- Carries the cage round a sconce's bulb. Datum: the lamp's axis.
- Held by a central nut, on a washer 37 mm across. The stem has a 10.5 mm square with corners on a 12 mm circle. A cup 39 mm across stands on top.
- The cage's two main feet, 9.5 mm radially by 8 mm, stand 46.1 mm from the axis, opposite each other. Four thinner bars stand on the floor too. All corners lie within 51 mm.
- An M3 screw rises into each main foot from below, with a head 7 mm across and 1.2 mm high.
- To change a bulb, the owner slackens the screws by two turns (1 mm), and the cage must come off with them still in it. Hung upside down on slack screws, it must not free itself.
- A knock tips the cage with 5.9 N m, or about 61 N per screw.
- The arm passes 69 mm from the axis. Damp air; 20,000 a year.

The screws stay in the cage, so their heads must pass through the tray: each gets a keyhole. The eye is 10 mm for the 7 mm head. A slot 3.8 mm wide runs from it along the 46.1 mm circle, and its end stops the cage after a 20° twist.

At that end a seat 8 mm across is sunk 0.8 mm into the underside. With 1 mm of slack the heads of a standing cage drop 0.2 mm clear of the underside, and it can be turned by hand. When it hangs down the heads rest in the seats and can't turn until a hand lifts the cage.

The floor is 2 mm DC01, since it takes the cage's tipping moment outside the washer, and 1.2 mm is left under each head. A 10.7 mm square hole keys it to the stem.

The tray is 109 mm across. Its floor is flat to 51.5 mm, just past the feet. The rim is 4.2 mm high and bevelled inside to a 0.6 mm edge, which guides the feet in. It is blanked, raised and pierced; then bevel and seats are milled. Last it is brass-plated and lacquered, since bare DC01 would rust in damp air.

CAD program (FreeCAD, mm):

```python
"""Tray."""

import math

import FreeCAD as App
import Part
from FreeCAD import Vector

TRAY_T = 2  # the floor carries the cage
TRAY_R, TRAY_H, TRAY_EDGE = 54.5, 4.2, 0.6
TRAY_BEVEL = 1.8  # inside the rim, up to its fine edge; it also leads the cage's feet in
TRAY_ROUND = 3
KEY_HOLE, KEY_HOLE_ROUND = 10.7, 0.8
CAGE_TURN = 20
RING_R = 53
RING_BAR = 4
ARCH_W, ARCH_T = 9.5, 8
FOOT_D = 3
KEY_EYE, KEY_SLOT = 10, 3.8  # the tray's keyholes
HEAD_SEAT_D, HEAD_SEAT_DEPTH = 8, 0.8  # sunk at each slot's end: a cage that hangs on slack screws can't turn
RING_BORE_R = RING_R - RING_BAR / 2
ARCH_R = math.sqrt(RING_BORE_R**2 - (ARCH_T / 2) ** 2) - ARCH_W / 2  # the uprights' corners touch the rings


def shell():
    """A round shell of even thickness."""
    inner_r = TRAY_R - TRAY_T
    round_center = Vector(TRAY_R - TRAY_ROUND, 0, TRAY_ROUND)
    diagonal = Vector(math.sqrt(0.5), 0, -math.sqrt(0.5))
    outer_start = Vector(TRAY_R - TRAY_ROUND, 0, 0)
    outer_end = Vector(TRAY_R, 0, TRAY_ROUND)
    inner_start = Vector(inner_r, 0, TRAY_ROUND)
    inner_end = Vector(TRAY_R - TRAY_ROUND, 0, TRAY_T)
    outer_round = Part.Arc(outer_start, round_center + diagonal * TRAY_ROUND, outer_end).toShape()
    inner_round = Part.Arc(inner_start, round_center + diagonal * (TRAY_ROUND - TRAY_T), inner_end).toShape()
    rim = Part.makePolygon([outer_end, Vector(TRAY_R, 0, TRAY_H), Vector(inner_r, 0, TRAY_H), inner_start])
    floor = Part.makePolygon([inner_end, Vector(0, 0, TRAY_T), Vector(0, 0, 0), outer_start])
    profile = Part.Wire([outer_round] + rim.Edges + [inner_round] + floor.Edges)
    return Part.Face(profile).revolve(Vector(0, 0, 0), Vector(0, 0, 1), 360)


def square_hole():
    box = Part.makeBox(KEY_HOLE, KEY_HOLE, TRAY_T, Vector(-KEY_HOLE / 2, -KEY_HOLE / 2, 0))
    uprights = [e for e in box.Edges if e.BoundBox.ZLength > TRAY_T / 2]
    return box.makeFillet(KEY_HOLE_ROUND, uprights)


def polar(radius, angle):
    return Vector(radius * math.cos(math.radians(angle)), radius * math.sin(math.radians(angle)), 0)


def keyhole():
    """The screw's head drops through the eye, and the slot's end stops the twist."""
    play = math.degrees((KEY_SLOT - FOOT_D) / 2 / ARCH_R)
    end = 90 + CAGE_TURN - play
    middle = (90 + end) / 2
    inner_r, outer_r = ARCH_R - KEY_SLOT / 2, ARCH_R + KEY_SLOT / 2
    inner_start, outer_start = Vector(0, inner_r, 0), Vector(0, outer_r, 0)
    tip = polar(ARCH_R, end) + polar(KEY_SLOT / 2, end + 90)
    outline = Part.Wire([
        Part.Arc(inner_start, polar(inner_r, middle), polar(inner_r, end)).toShape(),
        Part.Arc(polar(inner_r, end), tip, polar(outer_r, end)).toShape(),
        Part.Arc(polar(outer_r, end), polar(outer_r, middle), outer_start).toShape(),
        Part.LineSegment(outer_start, inner_start).toShape(),
    ])
    slot = Part.Face(outline).extrude(Vector(0, 0, TRAY_T))
    eye = Part.makeCylinder(KEY_EYE / 2, TRAY_T, Vector(0, ARCH_R, 0))
    return slot.fuse(eye).removeSplitter()


edge = TRAY_R - TRAY_EDGE
bevel = Part.makeCone(edge - TRAY_BEVEL, edge, TRAY_BEVEL, Vector(0, 0, TRAY_H - TRAY_BEVEL))
head_seats = Part.makeCompound([
    Part.makeCylinder(HEAD_SEAT_D / 2, HEAD_SEAT_DEPTH, polar(ARCH_R, angle))
    for angle in (90 + CAGE_TURN, 270 + CAGE_TURN)
])

result = (
    shell()
    .cut(bevel)
    .cut(square_hole())
    .cut(keyhole())
    .cut(keyhole().rotated(Vector(0, 0, 0), Vector(0, 0, 1), 180))
    .cut(head_seats)
    .removeSplitter()
)
Part.show(result)
```
